The door of a lab incubator is opened by hooking the fingers into an opening in its plastic front. Your part is the pocket behind that opening. The opening is 28 × 126 with 8 mm corners, upright, in a 2.5 mm thick ABS face. That face slopes back at 30° to the direction of pull, and the fingers bear on the pocket's front side. Opening takes about 35 N. Measured from the opening's centre, the back of the face is flat for 20 mm to either side, and there is 25 mm of free depth behind the outer face. Gloved hands use it daily, and it is wiped with disinfectant, so no corner may trap dirt. We make 150 doors a year.

At 150 a year a small closed pocket doesn't earn a mould, and milling it from solid wastes most of the block. It is printed in PA12 powder, which needs no supports inside the pocket. Fresh from the printer its surface is grainy and slightly porous and would hold dirt, so the pocket is vapour-smoothed, which closes the pores and lets it wipe clean. The front of its flange is then sanded, to give the adhesive a hold.

The inside follows the opening, 28 × 126, so there is no step for dirt at the sides. It is 14 deep from the outer face, enough for fingertips, and the floor's edge is rounded by 5. Walls and floor are 2 mm.

A 2 mm flange, 33 × 142, is bonded to the back of the face. The land is 2.5 wide along the sides and 8 at the ends, and all of it lies on the flat. The pull helps in part: the face slopes at 30°, so half of the 35 N presses the flange against the face. The other 30 N run along the face, at most 11.5 behind the bond, and tip the pocket. With 30.5 between the middles of the two side lands, that lifts the rear one with up to 30 × 11.5 / 30.5 = 11 N. Over its length of 126 this is less than 0.1 N/mm, little for an adhesive that suits ABS and PA12.

CAD program (CadQuery, mm):

```python
"""Finger cup. Vapour-smoothed, then bonded behind the opening in the fascia's right chamfer; z = 0 is the chamfer's face."""

import cadquery as cq

FASCIA_WALL = 2.5
GRIP = (28, 126)


def rounded(width, height, radius, start, end):
    """Extrudes a rounded rectangle from z = start to z = end."""
    return (
        cq.Workplane("XY", origin=(0, 0, start))
        .rect(width, height)
        .extrude(end - start)
        .edges("|Z")
        .fillet(radius)
    )


flange = rounded(GRIP[0] + 5, GRIP[1] + 16, 9, -FASCIA_WALL - 2, -FASCIA_WALL)
cup = rounded(GRIP[0] + 4, GRIP[1] + 4, 10, -16, -FASCIA_WALL).faces("<Z").edges().fillet(7)
hollow = rounded(*GRIP, 8, -14, 0).faces("<Z").edges().fillet(5)

result = flange.union(cup).cut(hollow)
```
